On the right side frame of a tracked undercarriage, this plate holds the hydraulic travel drive. From the drive's axis and flange face: the pilot is 190 mm, the flange 250 mm, and twelve M12 threads lie on a 225 mm circle at 40, 60, 80 and 120°, repeated every 120°, counted upward from the rearward horizontal. The motor reaches inboard through the plate. The frame's end plate is 20 mm thick, has its rear face 255 mm ahead of the axis, and has two slots, 20.4 × 40.4 mm, centred 17 mm above and 83 mm below the axis, and 8 mm inboard of the flange face. The chain pulls forward with up to 64 kN, 67 mm outboard of the flange face, and the drive's peak torque is 5,200 N m. Two 15 mm gussets will brace the root outboard. A motor guard of 8 mm plate will be welded round the plate's edge; its two legs fall forward to the end plate, the upper at 22° and the lower at 4°. It works in mud; 300 are made a year.

The chain's pull is offset, so bending sets the thickness. From the chain to the middle of a 20 mm plate the lever is 75 mm, which makes 4.8 kN m. On the 227 mm high root that alone would be 317 MPa, near the yield of S355, so the plate relies on its two gussets.

The outline is cut by laser. A 150 mm radius leaves 25 mm of plate round the flange, and straight edges run forward to the end plate. Two tabs, 40 mm wide, enter the slots and place the plate for welding.

Welding pulls the plate out of true. The 190 mm bore, the twelve 13.5 mm holes and a 254 mm seat, 2 mm deep, are therefore machined afterwards. The flange then lies on flat metal, and friction under the screws carries the torque. A 1 mm chamfer leads the pilot in.

CAD program (build123d, mm):

```python
"""Right drive plate, mirrored from the left one.

The origin is on the drive's axis, in the plate's inner face. X points to the rear, Y up and Z inboard, so the drive's flange face is at z = -18.
"""

import math
from build123d import *

SPROCKET_Z = 283
BOLT_PATTERN = [120 * k + a for k in range(3) for a in (-20, 0, 20, 60)]
PILOT_D = 190
MOUNT_PCD = 225
MOUNT_CLOCK = 60
MOUNT_FLANGE_D = 250
M12_HOLE = 13.5
FRAME_REAR = -275
END_T = 20
DRIVE_PLATE_T = 20
DRIVE_PLATE_R = 150
GUARD_SLOPES = (22, 4)
DRIVE_SEAT_D, DRIVE_SEAT_DEPTH = MOUNT_FLANGE_D + 4, 2
TAB_ZS = (200, 300)
TAB_W = 40


def polar(r, degrees, about=(0, 0)):
    return about[0] + r * math.cos(math.radians(degrees)), about[1] + r * math.sin(math.radians(degrees))


def bolt_circle(pcd, clock):
    return [polar(pcd / 2, clock + a) for a in BOLT_PATTERN]


def guard_leg(k, corner):
    """Length of the guard's upper (0) or lower (1) leg, from its tangent point until the corner at that radius meets the end plate."""
    slope = math.radians(GUARD_SLOPES[k])
    return (-(FRAME_REAR + END_T) + (-1, 1)[k] * corner * math.sin(slope)) / math.cos(slope)


def guard_path(radius, legs):
    """Upper end, upper tangent point, rearmost point, lower tangent point and lower end of the guard's line at that radius."""
    upper, lower = polar(radius, 90 + GUARD_SLOPES[0]), polar(radius, GUARD_SLOPES[1] - 90)
    return polar(-legs[0], GUARD_SLOPES[0], upper), upper, (radius, 0), lower, polar(-legs[1], GUARD_SLOPES[1], lower)


def make_left_drive_plate():
    """Z runs outboard from its inner face; two tabs place it in the end plate."""
    a, b, c, d, e = guard_path(DRIVE_PLATE_R, [guard_leg(k, DRIVE_PLATE_R) for k in (0, 1)])
    with BuildPart() as plate:
        with BuildSketch():
            with BuildLine():
                Polyline(d, e, a, b)
                ThreePointArc(b, c, d)
            make_face()
            with Locations([(FRAME_REAR + END_T / 2, z - SPROCKET_Z) for z in TAB_ZS]):
                Rectangle(END_T, TAB_W)
            Circle(PILOT_D / 2, mode=Mode.SUBTRACT)
            with Locations(bolt_circle(MOUNT_PCD, MOUNT_CLOCK)):
                Circle(M12_HOLE / 2, mode=Mode.SUBTRACT)
        extrude(amount=DRIVE_PLATE_T)
        with Locations((0, 0, DRIVE_PLATE_T)):
            Cylinder(DRIVE_SEAT_D / 2, 2 * DRIVE_SEAT_DEPTH, mode=Mode.SUBTRACT)
        chamfer(plate.edges().filter_by(GeomType.CIRCLE).filter_by(lambda edge: abs(edge.radius - PILOT_D / 2) < 0.01).sort_by(Axis.Z)[-1], 1)
    return plate.part


left = make_left_drive_plate()
with BuildPart() as plate:
    add(mirror(left, Plane.XY, mode=Mode.PRIVATE))

result = plate.part
```
